Two of these hold a battery pack of 6.3 kg down in a mobile robot, even if the robot falls on its side, when each takes 31 N at rest and about ten times that in the jolt. The pack is 150 mm wide and 105 mm high and stands on a 3 mm rubber pad; a 5 mm foam pad, 140 x 30 mm, goes on its top and should be squeezed by about a third. The cradle floor under the pad is the datum: it is 200 mm wide, with screw points for M4 at 91 mm to each side of the middle, and a plate hangs 121 mm above it. Motor leads are clipped to the flanks with stick-on mounts 19 mm square, and 1,200 pieces are needed a year.

A bridge bent from 2 mm steel strip goes over the pack and stands on two feet. The inside is 151 mm wide, which leaves 0.5 mm on each side of the pack. The inside height is 3 + 105 + 3.5 = 111.5 mm, so the foam is squeezed from 5 to 3.5 mm and takes up the pack's tolerance. The top ends at 113.5 mm, 7.5 mm under the plate.

The strip is 30 mm wide, as the foam is, and gives the 19 mm mounts a flat seat. If one leg alone took the pack on its side, the stress would be 31 x 55 / (30 x 2² / 6) = 85 MPa at rest, which this soft steel bears, as it yields at 140 MPa or more. The jolt is taken as a stop from 1 m/s within 5 mm: 1² / (2 x 0.005) = 100 m/s², ten times the weight. One leg alone would then bend, but the strap holds the pack as a loop: the pack tips about the edge of its rubber pad and pulls the other leg up with 310 x 55 / 140 = 122 N. The screw holds that leg's foot 14.5 mm away, where the hole leaves 25.5 mm of width: 122 x 14.5 / (25.5 x 2² / 6) = 104 MPa, so the pack stays in. A strap that a fall has bent is replaced.

The feet end flush with the cradle at 200 mm, with 4.5 mm holes at ±91 mm. There the screw head clears the bend. Four bends after laser cutting need no special tool. The strap is zinc plated.

The model, in CadQuery:

```python
"""Battery strap."""

import cadquery as cq

CLEAR = {3: 3.4, 4: 4.5, 5: 5.5, 6: 6.6, 8: 9}  # clearance holes by screw size
BATTERY = (150, 260, 105)
PAD = (140, 30, 3)
CRADLE_T = 2
CRADLE_W = 200
STRAP_HOLE_X = 91
FOAM = (*PAD[:2], 5)
FOAM_SQUEEZE = 0.3
BATTERY_PLAY = 0.5
STRAP_H = PAD[2] + BATTERY[2] + FOAM[2] * (1 - FOAM_SQUEEZE)


def hat(inside, height, length, thickness):
    """The side view of a bridge that stands on z = 0."""
    end, y_in, y_out = length / 2, inside / 2, inside / 2 + thickness
    return cq.Workplane("YZ").polyline([
        (-end, 0), (-y_in, 0), (-y_in, height), (y_in, height), (y_in, 0), (end, 0),
        (end, thickness), (y_out, thickness), (y_out, height + thickness),
        (-y_out, height + thickness), (-y_out, thickness), (-end, thickness),
    ]).close()


strap = (
    hat(BATTERY[0] + 2 * BATTERY_PLAY, STRAP_H, CRADLE_W, CRADLE_T)
    .extrude(PAD[1] / 2, both=True)
    # the inside radius of the bends is one thickness
    .edges("|X and (not (>Z or <Z or >Y or <Y))").fillet(CRADLE_T)
    .edges("|X and (>Z or <Z) and (not (>Y or <Y))").fillet(2 * CRADLE_T)
)
holes = (
    cq.Workplane("XY")
    .pushPoints([(0, STRAP_HOLE_X), (0, -STRAP_HOLE_X)])
    .circle(CLEAR[4] / 2)
    .extrude(CRADLE_T)
)

result = strap.cut(holes)
```
